The base carries a turning robot arm in an oily hall, and 300 are needed a year. Measured from the swing axis at floor level, it takes eight M24 floor bolts on an 800 mm circle, 7.5° each side of the diagonals, and two 25 mm locating sleeves on the front diagonals; the swing reducer's fixed case, 440 mm across with a 380 mm body and sixteen M12 screws on a 412 mm circle, sits 200 mm up; and a connector box joins 440 mm behind, with four M8 screws at ±170 mm, 55 and 145 mm up, and a 140 × 80 mm cable opening centred 70 mm up. Five cables loop under the reducer, the turning frame begins 285 mm up, and its 36 mm stop pin, at 278 mm radius and reaching down to 200 mm, must be stopped just past ±170°, while the arm overturns the base with 15,600 N m at rest. For calibration it needs two M16 threads in front, 256 mm ahead of the axis and 174 mm up, one on the centre line and one 48 mm to its left, with a zero mark above the first. An earth wire comes in through the cable opening and ends on an M6 screw inside.

The overturning moment puts 4 × 15,600 / (8 × 0.8) = 10 kN on the hardest-pulled floor bolt, so the iron mainly has to be stiff. I cast it in ductile iron: one core makes the hollow for the cable loops, and 300 a year suits a sand pattern.

Four 38 mm thick feet carry the bolts. A drum with 12 mm walls joins them and rises to a narrower collar around the reducer. Sixteen ribs tie collar to drum, and six gussets brace the drum near the floor. Under the M12 screws the reducer's shelf is about 38 mm thick, enough for 24 mm of thread.

The collar ends at 281 mm, 4 mm under the frame. A block at the rear rises to 250 mm, where it overlaps the stop pin by 50 mm; the ribs stop at 186 mm, below the pin. Two 10 mm holes drain the trough around the reducer down to 4 mm above its seat; the rest stays against the joint, so the case is bedded in flange sealant. Sole, box face and reducer seat are milled.

The model, in FreeCAD:

```python
"""Base."""

import math
import FreeCAD as App
import Part
from FreeCAD import Vector

STOCK = 3  # on every machined face of a casting
DRAFT = math.tan(math.radians(1.1))
POINT = math.tan(math.radians(20))  # drill point of 140 degrees
PITCH = {3: 0.5, 4: 0.7, 5: 0.8, 6: 1, 8: 1.25, 10: 1.5, 12: 1.75, 16: 2, 20: 2.5, 24: 3}
PX = Vector(1, 0, 0)
NX = Vector(-1, 0, 0)
PZ = Vector(0, 0, 1)
NZ = Vector(0, 0, -1)
ORIGIN = Vector(0, 0, 0)

REDUCER_OUTSIDE, REDUCER_BODY = 440, 380
CASE_RING = (412, 16, 12)  # circle, count, screw
BASE_HALF, FOOT_H, DRUM_R, DRUM_H = 360, 38, 338, 126
COLLAR_R, COLLAR_STEP, COLLAR_TOP, RIB_R, RIB_TOP, NOTCH_HALF = 250, 204, 281, 304, 186, 70
FLOOR_CIRCLE = 800  # eight M24 floor bolts
SWING_SEAT_Z = 200
NECK_X, NECK_HALF, NECK_H = -440, 215, 190
DUCT_Z = 70
DUCT_W = 140
DUCT_H = 80
STOP_R = 278


def polar(radius, angle, z=0):
    return Vector(radius * math.cos(math.radians(angle)), radius * math.sin(math.radians(angle)), z)


def ring(z, circle, angles):
    """Points on a bolt circle: at these angles, or so many evenly, straddling the centre lines."""
    angles = [(k + 0.5) * 360 / angles for k in range(angles)] if isinstance(angles, int) else angles
    return [polar(circle / 2, a, z) for a in angles]


def turned(shape, angles):
    """Copies of a shape, turned about the z axis."""
    return [shape.rotated(ORIGIN, PZ, a) for a in angles]


def oblong(u0, u1, v0, v1, r):
    """The corner circles of a rounded rectangle or a slot."""
    return list(dict.fromkeys([(u0 + r, v0 + r, r), (u1 - r, v0 + r, r), (u1 - r, v1 - r, r), (u0 + r, v1 - r, r)]))


def outline(height, circles, grow=0.0):
    """The wire of a band that runs anticlockwise round circles (u, v, r)."""
    circles = [(Vector(u, v, height), r + grow) for u, v, r in circles]
    if len(circles) == 1:
        return Part.Wire(Part.makeCircle(circles[0][1], circles[0][0]))
    pairs = list(zip(circles, circles[1:] + circles[:1]))
    normals = [math.degrees(math.atan2((b - a).y, (b - a).x) - math.acos((r - s) / (b - a).Length)) for (a, r), (b, s) in pairs]
    edges = []
    for k, ((a, r), (b, s)) in enumerate(pairs):
        start, end = normals[k - 1], normals[k]
        sweep = (end - start) % 360
        edges.append(Part.Arc(*[a + polar(r, start + sweep * t) for t in (0, 0.5, 1)]).toShape())
        edges.append(Part.LineSegment(a + polar(r, end), b + polar(s, end)).toShape())
    return Part.Wire(edges)


def lofted(sections):
    """A solid through sections (height, circles, grow)."""
    return Part.makeLoft([outline(*section) for section in sections], True, True)


def boss(circles, root, top, edge=0, draft=DRAFT):
    """A drafted body from its root to its top, with its free edges rounded."""
    body = lofted([(root, circles, 0), (top, circles, -draft * abs(top - root))])
    if edge:
        body = body.makeFillet(edge, [e for e in body.Edges if all(abs(v.Z - top) < 0.01 for v in e.Vertexes)])
    return body


def spun(profile):
    """A body of revolution from corners (r, z), or (r, z, radius) where one is rounded."""
    points = [Vector(-p[0], 0, p[1]) for p in profile]  # on the neck's side, which hides most of the seam
    corners = []
    for k, p in enumerate(profile):
        corner = points[k]
        if len(p) == 3:
            radius = p[2]
            back = (points[k - 1] - corner).normalize()
            ahead = (points[(k + 1) % len(points)] - corner).normalize()
            half = back.getAngle(ahead) / 2
            reach = radius / math.tan(half)
            middle = corner + (back + ahead).normalize() * (radius / math.sin(half) - radius)
            corners.append((corner + back * reach, middle, corner + ahead * reach))
        else:
            corners.append((corner,))
    edges = []
    for corner, following in zip(corners, corners[1:] + corners[:1]):
        if len(corner) == 3:
            edges.append(Part.Arc(*corner).toShape())
        edges.append(Part.LineSegment(corner[-1], following[0]).toShape())
    return Part.Face(Part.Wire(edges)).revolve(ORIGIN, PZ, 360)


def holes(at, out, d, depth, pitch=0, reamed=False, sink=(0, 0)):
    """Cutters for holes whose mouths, or screw seats, lie at these points of a face that looks toward out.

    With a pitch they are tapped; sink is a counterbore or spot face: diameter, height above the mouth.
    """
    core, deep = d, depth
    if pitch:
        core, deep = round((d - pitch) * 10 + 0.01) / 10, depth + 2.5 * pitch
    elif reamed:
        core, deep = d - 0.3, depth + 0.5
    wide, high = sink
    profile = [(0, -deep - POINT * core / 2), (core / 2, -deep), (core / 2, -depth), (d / 2, -depth), (d / 2, 0)]
    profile += [(wide / 2, 0), (wide / 2, high), (0, high)] if wide else [(0, 0)]
    cutter = spun(list(dict.fromkeys(profile)))
    turn = App.Rotation(PZ, out)
    return [cutter.transformed(App.Placement(point, turn).toMatrix()) for point in at]


def tapped(at, out, size, depth):
    return holes(at, out, size, depth, PITCH[size])


def witness(at, out):
    """One of the two marks that stand in line when their axis is at zero"""
    return holes([at], out, 4, 4)


def reducer_seat(z, mouth):
    """Shelf, pilot bore and tapped holes for a reducer's case."""
    circle, count, size = CASE_RING
    shelf, pilot = (REDUCER_OUTSIDE + 3) / 2, REDUCER_BODY / 2
    bore = spun([(0, z - 22), (pilot, z - 22), (pilot, z - 1), (pilot + 1, z), (shelf, z), (shelf, z + mouth), (0, z + mouth)])
    return [bore, *tapped(ring(z, circle, count), PZ, size, max(2 * size, 18))]


DUCT = oblong(-DUCT_W / 2, DUCT_W / 2, DUCT_Z - DUCT_H / 2, DUCT_Z + DUCT_H / 2, DUCT_H / 2)
EARTH_AT = Vector(NECK_X + 38, -110, 70)
BASE_EARTH = tapped([EARTH_AT], NZ, 6, 12)
WEEP_HOLES = [hole for a in (150, -150) for hole in holes([polar(COLLAR_R + 1, a, SWING_SEAT_Z + 9)], polar(1, a), 10, 26)]  # they drain the trough round the reducer down to 4 above its seat
FLOOR_HOLES = holes(ring(FOOT_H - 1, FLOOR_CIRCLE, [45 + 90 * k + s for k in range(4) for s in (-7.5, 7.5)]), PZ, 25, FOOT_H + STOCK, sink=(46, 3))
BOX_SCREWS = tapped([Vector(NECK_X, y, z) for y in (-170, 170) for z in (55, 145)], NX, 8, 18)
PAD_X = COLLAR_R + 6
CALIBRATION_HOLES = tapped([Vector(PAD_X, y, 174) for y in (0, 48)], PX, 16, 20)  # each is guarded by a screw
SWING_SEAT = reducer_seat(SWING_SEAT_Z, 8)
SOLE = Part.makeBox(900, 820, STOCK + 2, Vector(-490, -410, -STOCK - 2))
BOX_FACE = Part.makeBox(9, 2 * NECK_HALF + 40, NECK_H + 50, Vector(NECK_X - 9, -NECK_HALF - 20, -25))
BASE_CUTS = [
    *FLOOR_HOLES,
    SOLE,
    *holes(ring(0, FLOOR_CIRCLE, [45, -45]), NZ, 25, FOOT_H + 2, reamed=True),  # locating sleeves
    *SWING_SEAT,
    BOX_FACE,
    *BOX_SCREWS, *BASE_EARTH, *WEEP_HOLES,
    *CALIBRATION_HOLES, *witness(Vector(PAD_X, 0, 191), PX),
]


def base_skin():
    corner, top = BASE_HALF - 36, DRUM_H
    drum = spun([(0, -STOCK), (DRUM_R, -STOCK), (DRUM_R - 3, top, 16), (COLLAR_R + 2, top + 2, 6), (COLLAR_R, COLLAR_STEP - 4, 4), (COLLAR_R - 7, COLLAR_STEP, 3),
                 (COLLAR_R - 8.5, COLLAR_TOP, 4), (0, COLLAR_TOP)])
    foot = boss([(corner, corner, 36), (215, corner, 36), (170, 250, 40), (250, 170, 40), (corner, 235, 36)], -STOCK, FOOT_H, edge=5)
    parts = turned(foot, (0, 90, 180, 270))
    gusset = lofted([(-STOCK, oblong(300, 408, -13, 13, 12), 0), (86, oblong(300, 402, -11, 11, 10), 0), (top - 6, oblong(300, 338, -10, 10, 9), 0)])
    parts += turned(gusset, (30, 60, 120, -120, -60, -30))
    for half, angles in ((15, [37.5 + 15 * k for k in range(7)]), (36, [18])):  # ribs, with a broad one on each side of the notch
        rib = lofted([(top - 10, oblong(230, RIB_R + 16, -half - 4, half + 4, 10), 0), (RIB_TOP - 16, oblong(230, RIB_R, -half, half, 8), 0),
                      (RIB_TOP, oblong(230, RIB_R - 30, 2 - half, half - 2, 7), 0)])
        parts += turned(rib, [s * a for a in angles for s in (1, -1)])
    skin = drum.multiFuse(parts).removeSplitter()
    skin = skin.cut(boss(oblong(COLLAR_R + 4, 400, -NOTCH_HALF, NOTCH_HALF, 10), RIB_TOP + 4, 62, edge=5))  # calibration notch
    pad = boss(oblong(COLLAR_R - 16, PAD_X, -20, 66, 4), 58, 198, edge=2, draft=0)  # calibration pad, under the stop pin at zero
    neck = boss(oblong(NECK_X - 2 * STOCK, -150, -NECK_HALF, NECK_HALF, 16), -STOCK, NECK_H, edge=8)
    stop = boss(oblong(-STOP_R - 22, -230, -25, 25, 8), NECK_H - 10, 250, edge=4)  # stop block
    return skin.multiFuse([pad, neck, stop]).removeSplitter()


def base_room():
    pilot, wide = REDUCER_BODY / 2, REDUCER_OUTSIDE / 2 + 8
    room = boss(oblong(NECK_X + 25, -164, 14 - NECK_HALF, NECK_HALF - 14, 16), -30, NECK_H - 13, edge=8)
    room = room.cut(boss([(0, 0, COLLAR_R + 2)], NECK_H, 60))
    room = room.fuse(spun([(0, -30), (DRUM_R - 12, -30), (DRUM_R - 15, DRUM_H - 15, 10), (COLLAR_R - 15, DRUM_H - 13, 8), (COLLAR_R - 15, 150, 8), (pilot + 5, 166), (pilot + 5, SWING_SEAT_Z - 20),
                           (pilot - STOCK, SWING_SEAT_Z - 16), (pilot - STOCK, SWING_SEAT_Z + STOCK), (wide + 1, SWING_SEAT_Z + STOCK, 4), (wide + 3, COLLAR_TOP + 30), (0, COLLAR_TOP + 30)]))
    room = room.removeSplitter()
    room = room.cut(boss(oblong(COLLAR_R - 14, 400, -88, 88, 20), DRUM_H, 44, edge=10))
    duct = boss(DUCT, NECK_X - 40, NECK_X + 40).rotated(ORIGIN, Vector(1, 1, 1), 120)  # its height runs along x
    room = room.fuse(duct).removeSplitter()
    x, y, z = EARTH_AT
    return room.cut(boss(oblong(x - 24, x + 10, y - 10, y + 10, 8), z + 26, z))


base = base_skin().cut(base_room())
base = base.cut(BASE_CUTS).removeSplitter()

result = base
Part.show(result)
```
